Two of these screws hold the cover of a wall-mounted switch to its base, and they must stay in the cover when undone and be safe to touch without an earth connection. Measured down from the head's seat, which lies in a recess 11.6 mm wide and 2.5 mm deep, the cover has an M8 x 1.25 thread from 0 to 2.5 mm with 6.65 mm crests, then a clear hole of at least 8.2 mm, and the base has the same thread from 26.5 to 43 mm. The cover's foam gasket pushes back with about 80 N per screw, the switch hangs outdoors under a roof at -25 to +40 °C, and 100,000 screws are needed a year.

A screw that is touched from outside and has no earth should not be metal, so I mould it in glass-filled polyamide. The mould parts along the axis: its two halves form the thread and the waist, and nothing has to unscrew.

The thread is 17 mm long and engages the base over 16 mm. Above it the shank narrows to 6.2 mm, which runs free in the cover's 6.65 mm crests. Undoing lifts the screw 16 mm; the waist allows about 22 mm before the thread meets the cover's, so the screw stays captive.

A core from the tip, 4 mm wide at its mouth, leaves 1.3 to 1.5 mm of wall at the waist. A solid shank would sink and spoil the thread. The weakest section, at the waist's lower end, is 19.5 mm², so the gasket's load gives 80 / 19.5 = 4 MPa.

The head is 8 mm high, which leaves 3 mm under a 5 mm deep cross recess.

The model, in OpenSCAD:

```openscad
// Cover screw.

$fn = 96;

eps = 0.01;

DRAFT = 0.5;
HEAD_D = 10.5;
HEAD_H = 8;
HEAD_R = 0.5;  // rounding of the head's top edge
CROSS_L = 7;
CROSS_W = 1.5;
CROSS_DEPTH = 5;
SCREW_D = 8;
SCREW_L = 42.5;
SCREW_THREAD = 17;
SHANK_D = 6.2;  // the waist runs free in the thread's 6.65 crests
SCREW_CORE = 4;

run_out = SCREW_THREAD - SCREW_L;

// Round cutter from z = 0 up to h, narrowing on its way; it starts eps below.
module drafted_circle(d, h, taper = DRAFT) {
    translate([0, 0, -eps])
        cylinder(h = h + eps, r1 = d / 2 + eps * tan(taper), r2 = d / 2 - h * tan(taper));
}

// Rectangular cutter from z = 0 up to h, narrowing on its way; it starts eps below.
module drafted_rectangle(l, w, h, taper = DRAFT) {
    grow = 2 * eps * tan(taper);
    shrink = 2 * h * tan(taper);
    translate([0, 0, -eps])
        linear_extrude(height = h + eps, scale = [(l - shrink) / (l + grow), (w - shrink) / (w + grow)])
            square([l + grow, w + grow], center = true);
}

module cross(length, width, depth, taper) {
    drafted_rectangle(length, width, depth, taper);
    drafted_rectangle(width, length, depth, taper);
}

module half() {
    polygon(concat(
        [
            [0, -SCREW_L],
            [SCREW_D / 2, -SCREW_L],
            [SCREW_D / 2, run_out],
            [SHANK_D / 2, run_out + 1],
            [SHANK_D / 2, 0],
            [HEAD_D / 2, 0]
        ],
        [for (a = [0 : 7.5 : 90])
            [HEAD_D / 2 - HEAD_R + HEAD_R * cos(a), HEAD_H - HEAD_R + HEAD_R * sin(a)]],
        [[0, HEAD_H]]
    ));
}

module screw() {
    difference() {
        rotate_extrude() half();
        translate([0, 0, HEAD_H]) mirror([0, 0, 1]) {
            cross(CROSS_L, CROSS_W, CROSS_DEPTH, taper = 2);
            drafted_circle(CROSS_L / 2, CROSS_DEPTH, taper = 12);
        }
        translate([0, 0, -SCREW_L])
            drafted_circle(SCREW_CORE, SCREW_L - 0.5);
    }
}

screw();
```
